This housing joins a robot's upper arm to its forearm and holds the forearm's roll drive. Dimensions are from the elbow axis and the arm's mid-plane. It swings 265° between two prongs, 103 mm apart. On one side it is screwed to a reducer's output, 54 mm across, 30 mm from the mid-plane, with twelve M3 screws on a 40 mm circle; the other side turns on a 50 × 65 × 7 mm bearing, through which the cables enter. There a fixed lug, 7.5 mm wide and 40° long at 39.5 mm radius, stands 10 mm out of the prong and must meet buffers 1° past each limit. In front, 64 mm forward and 20 mm up, sits the roll reducer: 64 mm body, twelve M3 on a 74 mm circle. Its belt motor, 40 mm square and 84 mm long, lies 40 mm below that axis. Torques peak at 56 N m in swing and 34 N m in roll. It must be hose-proof; 400 a year.

Two crossing drives and a cable path need a hollow box with accurate seats, so the housing is cast in A356 with 4 mm walls and milled from five sides.

It is 100 mm wide, which leaves 1.5 mm to each prong. The swing reducer sinks into one hub behind a lip seal. Its twelve screws go in from inside, through the bearing's bore opposite. The bearing seat is 64.97 mm, a light press.

The lug runs in an arc slot beside the bearing, 9 mm wide and 9.5 mm deep, 1 mm below the lug's end. Between the centres of its round ends the slot spans 316°: travel, overrun, lug and two buffers. At full torque the lug pushes with 56 / 0.0395 = 1420 N.

The motor ends 67 mm behind the axis, so the back is left open, 48 mm behind the axis, for a screwed cap. Motor and plate go in there, onto a milled ledge; the belt is reached through the front bore.

CAD program (FreeCAD, mm):

```python
"""Elbow."""

import math

import FreeCAD as App
import Part
from FreeCAD import Vector

ELBOW_OFFSET = 20
RANGES = ((-170, 170), (-110, 120), (-200, 65), (-200, 200), (-120, 120), (-350, 350))
STOCK = 1.5  # on the cast faces that are machined
HUB_BLEND = 3
PILOT = 2.5
OUTPUT_PIN, OUTPUT_PIN_SUNK = (3, 8), 4.5  # clocks each link on its output
NOTCH = (4, 6, 1.2)  # width, length and depth of the two notches that line up across a joint at its zero
OVERRUN = 1  # degrees past the range at which J2 and J3 meet their buffers
LEAD = 0.5  # lead-in chamfers
TIGHT = 0.0004  # interference of a support bearing's seat, as a part of its diameter: it holds up to 55 C
PITCH = {2: 0.4, 2.5: 0.45, 3: 0.5, 4: 0.7, 5: 0.8, 6: 1, 8: 1, 10: 1, 12: 1, 20: 1.5}
CLEAR = {2.5: 2.9, 3: 3.4, 4: 4.5, 5: 5.5, 6: 6.6, 8: 9}


class HOLLOW_17:
    od, pcd, n = 84, 74, 12
    body, depth, out_z, shaft = 64, 28.5, 20, 24
    out_d, out_pcd, out_n = 54, 40, 12
    pin = (23, 15)


J3_SEAT = 50
J3_BEARING = (50, 65, 7)
J3_STOP_R, J3_LUG, J3_SLOT, J3_BUFFER = 39.5, (7.5, 20), (9, 9.5), 3  # J3 stop: a lug (width, half its angle) in an arc slot, whose round ends hold buffers that reach this far out of them
ELBOW_ROWS = [(-49.5, -58, 27, 39, 3), (-38, -59, 41, 42, 2.9), (-20, -59, 56, 45, 2.7), (5, -59, 65, 46, 2.6), (28, -55, 67, 46, 2.4),
              (47, -39, 67, 46, 2.15), (65.5, -26, 66, 46, 2)]
ELBOW_BACK, ELBOW_FRONT, ELBOW_Y, ELBOW_HUB_R, ELBOW_WALL = -48, 64, 50, 47, 4
CAP_SCREWS = [(y, z) for y in (-29, 29) for z in (10, -41)]
ZERO_PLATE, ZERO_HOLES, ZERO_X, ZERO_Z = (36, 8, 1.5), 28, 46, 67.5
J4_MOTOR_X, J4_PLATE_SCREWS, J4_BELT_ROOM = 17, [(-7, -44.5), (7, -44.5)], 50
ELBOW_EARTH, ELBOW_EARTH_X, ELBOW_CLIP, ELBOW_CLIP_Y = (-30, -18), -42, (-6, 8), 7
SEAL = (64, 72, 4)
COLLAR_R = 46


def point(axis, at, level):
    """The point at `level` on an axis; `at` holds its other two coordinates, in order."""
    return Vector(*{"X": (level, *at), "Y": (at[0], level, at[1]), "Z": (*at, level)}[axis[-1]])


def sign(side):
    return 1 if side[0] == "+" else -1


def on(side, at, level):
    """A place whose z looks to `side`."""
    x, z = point(side, (1, 0), 0), point(side, (0, 0), sign(side))
    return App.Placement(point(side, at, level), App.Rotation(x, z.cross(x), z))


def arc(centre, r, *angles):
    return [(centre[0] + r * math.cos(math.radians(a)), centre[1] + r * math.sin(math.radians(a))) for a in angles]


def ring(pcd, count, centre=(0, 0)):
    return arc(centre, pcd / 2, *(360 * k / count for k in range(count)))


def grid(size, centre=(0, 0)):
    return [(centre[0] + i * size[0] / 2, centre[1] + j * size[1] / 2) for i, j in ((1, 1), (-1, 1), (-1, -1), (1, -1))]


def rod(axis, d, a, b, at=(0, 0), end_d=None):
    """A cylinder from a to b along an axis; with end_d, a cone."""
    place = on(("+" if b > a else "-") + axis, at, a)
    shape = Part.makeCone(d / 2, end_d / 2, abs(b - a)) if end_d else Part.makeCylinder(d / 2, abs(b - a))
    return shape.transformed(place.toMatrix())


def slab(x=(-400, 400), y=(-400, 400), z=(-400, 400)):
    return Part.makeBox(abs(x[1] - x[0]), abs(y[1] - y[0]), abs(z[1] - z[0]), Vector(min(x), min(y), min(z)))


def outlined(*runs):
    """A flat face inside a chain of lines (two points each) and arcs (three points each)."""
    edges = []
    for run in runs:
        points = [Vector(p[0], p[1], 0) for p in run]
        curve = Part.Arc(*points) if len(points) == 3 else Part.LineSegment(*points)
        edges.append(curve.toShape())
    return Part.Face(Part.Wire(edges))


def pad(size, centre=(0, 0), r=0):
    """A rectangle, its corners rounded by r."""
    if not r:
        corners = grid(size, centre)
        return outlined(*zip(corners, corners[1:] + corners[:1]))
    centres = grid((size[0] - 2 * r, size[1] - 2 * r), centre)
    corners = [arc(c, r, 90 * k, 90 * k + 45, 90 * k + 90) for k, c in enumerate(centres)]
    runs = []
    for corner, following in zip(corners, corners[1:] + corners[:1]):
        runs += [corner, (corner[2], following[0])]
    return outlined(*runs)


def pear(r1, r2, c):
    """The outline round a circle at the origin and one at x = c."""
    a = math.asin((r1 - r2) / c)
    p, q = (r1 * math.sin(a), r1 * math.cos(a)), (c + r2 * math.sin(a), r2 * math.cos(a))
    p2, q2 = (p[0], -p[1]), (q[0], -q[1])
    return outlined((p, q), (q, (c + r2, 0), q2), (q2, p2), (p2, (-r1, 0), p))


def loop(points):
    curve = Part.BSplineCurve()
    curve.interpolate(Points=points, PeriodicFlag=True, Parameters=[float(k) for k in range(len(points) + 1)])
    return Part.Wire([curve.toShape()])


def laid(face, axis, level):
    """A flat outline, stood square to an axis at `level`."""
    x, y = point(axis, (1, 0), 0), point(axis, (0, 1), 0)
    return face.transformed(App.Placement(point(axis, (0, 0), level), App.Rotation(x, y, x.cross(y))).toMatrix())


def prism(face, axis, a, b):
    return laid(face, axis, a).extrude(point(axis, (0, 0), b - a))


def turned(profile):
    """The solid of a (radius, z) outline about z."""
    points = [Vector(r, 0, z) for r, z in profile]
    return Part.Face(Part.makePolygon(points + points[:1])).revolve(Vector(0, 0, 0), Vector(0, 0, 1), 360)


def one(shape):
    return max(shape.Solids, key=lambda s: s.Volume)


def less(shape, *tools):
    return one(shape.cut(list(tools)))


def joined(shape, *others):
    return one(shape.fuse(list(others)))


def oval(a0, a1, b, n, count=32):
    """A section from a0 to a1, b to each side; n = 2 is an ellipse, 6 nearly square."""
    power = lambda v: math.copysign(abs(v) ** (2 / n), v)
    fine = [((a0 + a1) / 2 - (a1 - a0) / 2 * power(math.cos(t)), b * power(math.sin(t))) for t in (k * math.pi / 400 for k in range(801))]
    run = [0]
    for p, q in zip(fine, fine[1:]):
        run.append(run[-1] + math.dist(p, q))
    out, i = [], 0
    for k in range(count):
        s = run[-1] * k / count
        while run[i + 1] <= s:
            i += 1
        out.append(tuple(p + (q - p) * (s - run[i]) / (run[i + 1] - run[i]) for p, q in zip(fine[i], fine[i + 1])))
    return out


def even(rows, count):
    """Rows at even steps, on curves that pass through the given ones without overshoot."""
    steps = [math.hypot(b[0] - a[0], max(abs(v - u) for u, v in zip(a[1:4], b[1:4]))) for a, b in zip(rows, rows[1:])]
    rates = [[(v - u) / h for u, v in zip(a, b)] for a, b, h in zip(rows, rows[1:], steps)]
    slopes = [rates[0], *([2 * p * q / (p + q) if p * q > 0 else 0 for p, q in zip(a, b)] for a, b in zip(rates, rates[1:])), rates[-1]]
    out = []
    for i in range(count):
        s, k = i * sum(steps) / (count - 1), 0
        while k < len(steps) - 1 and s > steps[k]:
            s, k = s - steps[k], k + 1
        t, h = s / steps[k], steps[k]
        out.append([(1 + 2 * t) * (1 - t) ** 2 * a + t * (1 - t) ** 2 * h * p + t * t * (3 - 2 * t) * b + t * t * (t - 1) * h * q
                    for a, b, p, q in zip(rows[k], rows[k + 1], slopes[k], slopes[k + 1])])
    return out


def thinned(rows, wall):
    """The rows of the room inside a wall."""
    near = [(rows[max(k - 1, 0)], rows[min(k + 1, len(rows) - 1)]) for k in range(len(rows))]
    step = lambda a, b, i: wall * math.hypot(1, (b[i] - a[i]) / (b[0] - a[0]))
    return [(r[0], r[1] + step(a, b, 1), r[2] - step(a, b, 2), r[3] - step(a, b, 3), r[4]) for r, (a, b) in zip(rows, near)]


def sculpt(rows, count):
    """A smooth solid through rows along x."""
    wires = [loop([Vector(s, y, a) for a, y in oval(a0, a1, b, n)]) for s, a0, a1, b, n in even(rows, count)]
    return one(Part.makeLoft(wires, True, False, False, 8))


def flat(side, top, floor, outline=pad((800, 800))):
    return prism(outline, side[1], floor, top + sign(side))


def seat(side, top, floor, d, at=(0, 0), mouth=None):
    r, deep = d / 2, abs(top - floor) + 1
    if mouth is None:
        lead = [(r, deep)]
    else:
        lead = [(r, abs(mouth - floor) - LEAD), (r + LEAD, abs(mouth - floor)), (r + LEAD, deep)]
    return turned([(0, 0), (r, 0), *lead, (0, deep)]).transformed(on(side, at, floor).toMatrix())


def holes(side, top, kind, d, depth, spots, through=False):
    r, tip = d / 2, math.tan(math.radians(20))
    if kind == "tap":
        core, deep = (d - PITCH[d]) / 2, depth + 3 * PITCH[d]
        end = [(r, -depth), (core, -depth), (core, -deep), (0, -deep - core * tip)]
    else:
        end = [(r, -depth), (0, -depth - (0 if through or kind == "counterbore" else r * tip))]
    tool = turned([(0, 0.2), (r, 0.2), *end])
    return [tool.transformed(on(side, at, top).toMatrix()) for at in spots]


def zero_notch(side, top, centre, r, angle, length=NOTCH[1]):
    """A notch in a joint's rim of radius r; at the axis' zero a gauge pin lies in it and its mate."""
    half = NOTCH[0] / 2
    place = App.Placement(Vector(centre[0], centre[1], 0), App.Rotation(Vector(0, 0, 1), angle))
    place = place * App.Placement(Vector(r - NOTCH[2] + half, 0, 0), App.Rotation())
    return flat(side, top, top - sign(side) * length, pear(half, half, 6).transformed(place.toMatrix()))


def seat_d(bearing):
    return round(bearing[1] * (1 - TIGHT), 2)


J3_OUT = J3_SEAT - HOLLOW_17.out_z
J4_AT = (0, ELBOW_OFFSET)


def stop_arc(first, last, width):
    middle = (first + last) / 2
    outer = arc((0, 0), J3_STOP_R + width / 2, first, middle, last)
    inner = arc((0, 0), J3_STOP_R - width / 2, last, middle, first)
    a, b = arc((0, 0), J3_STOP_R, first, last)
    first_tip, last_tip = arc(a, width / 2, first - 90)[0], arc(b, width / 2, last + 90)[0]
    return outlined(outer, (outer[2], last_tip, inner[0]), inner, (inner[2], first_tip, outer[0]))


J3_WALL_Y = J3_OUT - 7
J3_FACES = (RANGES[2][0] - 90 - J3_LUG[1] - OVERRUN, RANGES[2][1] - 90 + J3_LUG[1] + OVERRUN)  # of the two buffers
J3_SLOT_ENDS = [face + k * math.degrees(J3_BUFFER / J3_STOP_R) for face, k in zip(J3_FACES, (-1, 1))]


def elbow_outside():
    hubs = [rod("Y", 2 * ELBOW_HUB_R + 1, s * 24, s * (ELBOW_Y + STOCK), end_d=2 * ELBOW_HUB_R - 0.2) for s in (1, -1)]
    mark = prism(pad((ZERO_PLATE[1] + 2, ZERO_PLATE[0] + 2), (ZERO_X, 0), 4), "Z", 58, ZERO_Z + 1)
    body = joined(sculpt(ELBOW_ROWS, 11), *hubs)
    rims = [e for f in body.Faces if isinstance(f.Surface, Part.Cone) for e in f.Edges if isinstance(e.Curve, Part.BSplineCurve)]
    return joined(body.makeFillet(HUB_BLEND, rims), mark)


def elbow_recess():
    """The cast hollow for the J3 reducer's flange and body."""
    return [rod("Y", HOLLOW_17.od - 2, 40.5, ELBOW_Y + 3, end_d=HOLLOW_17.od - 1), rod("Y", HOLLOW_17.body - 3, J3_OUT + PILOT + STOCK, 41, end_d=HOLLOW_17.body - 2),
            rod("Y", HOLLOW_17.out_d - 4, J3_OUT + 2, 41, end_d=HOLLOW_17.out_d - 3)]


def room_skin():
    """The smooth inner surface of the wall, with its seam on the +y side, out of the room."""
    rows = thinned(ELBOW_ROWS, ELBOW_WALL)
    loft = sculpt([(rows[0][0] - 2, *rows[0][1:]), *rows[1:]], 11)
    skin = max(loft.Faces, key=lambda f: f.Area).Surface
    skin.setUPeriodic()
    knots, start = skin.getUKnots(), skin.bounds()[2]
    skin.setUOrigin(1 + max(range(len(knots)), key=lambda k: skin.value(knots[k], start).y))
    return skin.toShape()


def cap_boss(at):
    """The boss of a cap screw, with its seam in the corner of the wall."""
    middle = sum(z for _, z in CAP_SCREWS) / len(CAP_SCREWS)
    angle = math.degrees(math.atan2(at[1] - middle, at[0]))
    return rod("X", 8.4, -60, ELBOW_BACK + 12, at).rotated(Vector(0, *at), Vector(1, 0, 0), angle)


def elbow_room():
    pieces = slab((-51, ELBOW_FRONT - 12), (-38, 34)).generalFuse([room_skin()])[0].Solids
    inside = next(s for s in pieces if s.isInside(Vector(0, 0, 0), 1e-6, False))
    ledge = slab((J4_MOTOR_X + 3 - STOCK, J4_MOTOR_X + 14), (-13, 13), (-70, J4_PLATE_SCREWS[0][1] + 5))
    earth = prism(pad((20, 10), (ELBOW_EARTH[0] - 5, ELBOW_EARTH[1]), 4), "X", ELBOW_EARTH_X - STOCK, ELBOW_EARTH_X + 11)
    post = rod("Y", 8.6, ELBOW_CLIP_Y - STOCK, J3_WALL_Y + 1, ELBOW_CLIP, 11)
    solid = [rod("Y", 76, J3_WALL_Y, 60), post, ledge, earth, *[cap_boss(at) for at in CAP_SCREWS]]
    return joined(less(inside, *solid), rod("X", HOLLOW_17.body - 2 * STOCK, 40, ELBOW_FRONT + 3, J4_AT), rod("Y", 54, -30, -ELBOW_Y - 3))


def elbow_cuts():
    """The tools that machine the casting, in three stages: flats, seats and holes."""
    h, output = HOLLOW_17, ring(HOLLOW_17.out_pcd, HOLLOW_17.out_n)
    flats = [
        flat("+Y", ELBOW_Y + STOCK, ELBOW_Y),  # drive face
        zero_notch("+Y", ELBOW_Y, (0, 0), ELBOW_HUB_R, 135),
        flat("-Y", -ELBOW_Y - STOCK, -ELBOW_Y),  # cable face
        flat("-Y", -ELBOW_Y, J3_SLOT[1] - ELBOW_Y, stop_arc(*J3_SLOT_ENDS, J3_SLOT[0])),  # stop slot
        flat("+X", ELBOW_FRONT + STOCK, ELBOW_FRONT),  # reducer seat
        zero_notch("+X", ELBOW_FRONT, J4_AT, COLLAR_R, 0),
        flat("-X", ELBOW_BACK - STOCK, ELBOW_BACK),  # cap face
        flat("-X", J4_MOTOR_X - 12, J4_MOTOR_X + 3, pad((34, 16), (0, -45.5), 6.5)),  # motor plate ledge
        flat("-X", ELBOW_EARTH_X - STOCK, ELBOW_EARTH_X, pad((20, 24), (ELBOW_EARTH[0] + 5, ELBOW_EARTH[1]), 5)),  # earth boss
        flat("+Z", ZERO_Z + 1, ZERO_Z, pad((24, 56), (ZERO_X, 0), 10)),  # zero plate pad
    ]
    seats = [
        seat("+Y", ELBOW_Y, 39, h.od + 2, mouth=ELBOW_Y),  # room for the flange
        seat("+Y", 39, 39 - SEAL[2], SEAL[1], mouth=39),  # seal
        seat("+Y", 39 - SEAL[2], J3_OUT + PILOT, h.body + 2),  # room for the body
        seat("+Y", J3_OUT + PILOT, J3_OUT, h.out_d, mouth=J3_OUT + PILOT),  # J3 pilot
        seat("+Y", J3_OUT, J3_OUT - 2, h.shaft + 2),  # room for the input shaft
        seat("-Y", -ELBOW_Y, J3_BEARING[2] - ELBOW_Y, seat_d(J3_BEARING), mouth=-ELBOW_Y),  # support bearing
        seat("-Y", J3_BEARING[2] - ELBOW_Y, J3_BEARING[2] + 1 - ELBOW_Y, 60),  # bearing relief
        seat("-Y", ELBOW_CLIP_Y - STOCK, ELBOW_CLIP_Y, 23, ELBOW_CLIP),  # clip post
        seat("+X", ELBOW_FRONT, ELBOW_FRONT - h.depth - 0.5, h.body, J4_AT, ELBOW_FRONT),  # J4 reducer bore
        seat("+X", ELBOW_FRONT - h.depth - 0.5, J4_MOTOR_X + 3, J4_BELT_ROOM, J4_AT),  # room for the belt
    ]
    drilled = [
        *holes("+Y", J3_OUT, "ream", OUTPUT_PIN[0], OUTPUT_PIN_SUNK, arc((0, 0), *h.pin)),  # output pin
        *holes("+Y", J3_OUT, "drill", CLEAR[3], 7, output, True),  # J3 output
        *holes("-Y", ELBOW_CLIP_Y, "tap", 4, 8, [ELBOW_CLIP]),  # clip
        *holes("-Y", J3_WALL_Y, "counterbore", 6, 3.2, output),  # screw heads
        *holes("+X", ELBOW_FRONT, "tap", 3, 8, ring(h.pcd, h.n, J4_AT)),  # J4 reducer flange
        *holes("-X", ELBOW_EARTH_X, "tap", 4, 6.3, [ELBOW_EARTH]),  # earth
        *holes("-X", ELBOW_BACK, "tap", 3, 7, CAP_SCREWS),  # cap
        *holes("+Z", ZERO_Z, "tap", 2.5, 4.5, [(ZERO_X, k * ZERO_HOLES / 2) for k in (-1, 1)]),  # zero plate
        *holes("-X", J4_MOTOR_X + 3, "tap", 4, 6, J4_PLATE_SCREWS),  # motor plate
    ]
    return flats, seats, drilled


elbow = less(elbow_outside(), elbow_room(), *elbow_recess()).removeSplitter()
for tools in elbow_cuts():
    elbow = less(elbow, *tools)

result = elbow
Part.show(result)
```
